A sealed cover is needed for the gearmotors on a fire monitor, the same on both drives.
- Datum: the face of the motor's plate. Motor body 36 mm across, reaching 92.5 mm from the plate in the longer case; terminals add 6 mm, and two 2 mm wires must bend away from them.
- Plate: centring recess 50 mm across and 4 deep, with a step 55.2 across and 1.5 deep for a 50 x 2 O-ring.
- Four M4 x 35 screws on a 48 mm square pass through cover and plate. The plate takes 14 mm of their length, and the thread behind it needs at least 10.
- Lead: 5.5 mm, through an M12 x 1.5 gland on the axis at the far end.
- Hose water, knocks in carrying, 24 W of motor input.
- 400 a year.

At 400 a year a turned part needs no tool of its own, and aluminium carries the motor's heat outward. The can is sawn from 60 mm square 6061 bar. The square stays as a 10 mm flange that holds the four screws; the rest is turned to 54 mm.

The flange's thickness leaves 35 - 14 - 10 = 11 mm of screw for the thread.

The bore is 46 mm, 5 mm clear of the motor all round, inside a 4 mm wall that stands up to knocks. It is 112 mm deep. The terminals end at 98.5, so 13.5 mm is left for the wires to turn toward the gland.

The end is 6 mm thick to give the gland its thread, and its rim is rounded with a 5 mm radius. A 49.9 pilot, 3.8 long, centres the can and carries the O-ring, which the flange's flat face squeezes to 1.5 mm.

The model, in CadQuery:

```python
"""Motor can."""

import cadquery as cq

LEAD_IN = 0.5
PLAY = 0.1  # on the diameter of pilots and spigots
CLEAR = {3: 3.4, 4: 4.5, 5: 5.5, 6: 6.6, 8: 9, 10: 11}
DRIVE_SQ, DRIVE_CORNER, DRIVE_SCREW, DRIVE_BORE, PILOT_D, PILOT_L = 60, 4, 24, 46, 50, 4
CAN_D = 54
CAN_L = 118
CAN_FLANGE = 10
CAN_END = 6

PILOT_END = 0.2 - PILOT_L

pilot = (
    cq.Workplane("XY")
    .circle((PILOT_D - PLAY) / 2)
    .extrude(PILOT_END)
    .faces("<Z")
    .chamfer(LEAD_IN)
)

bore = (
    cq.Workplane("XY", origin=(0, 0, PILOT_END))
    .circle(DRIVE_BORE / 2)
    .extrude(CAN_L - CAN_END - PILOT_END)
)

can_holes = (
    cq.Workplane("XY")
    .rarray(2 * DRIVE_SCREW, 2 * DRIVE_SCREW, 2, 2)
    .circle(CLEAR[4] / 2)
    .extrude(CAN_FLANGE)
)

# M12 x 1.5 for the gland
gland_hole = cq.Workplane("XY", origin=(0, 0, CAN_L - CAN_END)).circle(12 / 2).extrude(CAN_END)

# square flange with the round can on it
can = (
    cq.Workplane("XY")
    .rect(DRIVE_SQ, DRIVE_SQ)
    .extrude(CAN_FLANGE)
    .edges("|Z")
    .fillet(DRIVE_CORNER)
    .union(cq.Workplane("XY", origin=(0, 0, CAN_FLANGE)).circle(CAN_D / 2).extrude(CAN_L - CAN_FLANGE))
)
can = can.faces(">Z").edges().fillet(5)

# root of the can on the flange
can = can.edges(
    cq.selectors.BoxSelector(
        (-CAN_D / 2 - 1, -CAN_D / 2 - 1, CAN_FLANGE - 0.1),
        (CAN_D / 2 + 1, CAN_D / 2 + 1, CAN_FLANGE + 0.1),
        boundingbox=True,
    )
).fillet(1)

can = can.union(pilot).cut(bore)
can = can.faces("<Z").edges(cq.selectors.RadiusNthSelector(0)).chamfer(0.3)
can = can.cut(can_holes).cut(gland_hole)

result = can
```
